Under our car carrier's upper deck, steel shelves carry the deck on its lift arms. Each is a 10 mm thick angle with its upright leg, 100 mm high, bolted to the deck's side rail and its flat leg reaching 150 mm out. The arm pushes up on the flat leg, 80 mm from the rail, with as much as 30 kN in a 2 g bump. The shortest shelf is 360 mm long.

I want a stiffener for the inside corner, two to a shelf. Datum is that corner: there are 140 mm out along the flat leg and 90 mm up. M12 bolt heads sit on the upright leg 35 mm up, 100 mm apart at the closest, and a socket must get on them. Twelve a trailer, 720 a year, on salted roads.

Without a stiffener the short shelf is at its limit: 30,000 N × 70 mm on a 360 × 10 mm leg is 350 MPa, and S355 yields at 355. So the corner needs depth, not more thickness.

The gusset is a laser-cut triangle of the same S355, 8 mm thick, 125 mm out and 85 mm up. Both legs stay inside the corner's room, with 15 and 5 mm left for the end of the seam. At the root two of them hold the upright leg over 70 mm, above their corner cut, and even alone, without the leg below, they bring the stress down to 2.1 million / 13,000 = about 160 MPa.

Its points are cut off 10 mm wide, because a sharp tip would burn away in the weld. At 8 mm it stands midway between two bolts with over 35 mm of air to each head, so a socket still goes on. It is welded in and painted with the shelf.

Its inside corner is cut off too, 15 × 15 mm. A rolled 150 × 100 × 10 angle has a 12 mm radius there, and a square corner rides up on it and stands 3.5 mm off both legs, too wide a gap for the seams. The cut ends 3 mm past the radius on each leg, so the gusset seats on the flats. It takes 15 of the 85 mm on the upright leg, and the 160 MPa above allows for that.

The model, in OpenSCAD:

```openscad
// Gusset.

$fn = 96;

BACK_T = 8;
ROOT_CUT = 15;  // clears the 12 mm radius in the angle's inside corner

outline = [[ROOT_CUT, 0], [125, 0], [125, 10], [10, 85], [0, 85], [0, ROOT_CUT]];

rotate([90, 0, 0])
    linear_extrude(height = BACK_T, center = true)
        polygon(outline);
```
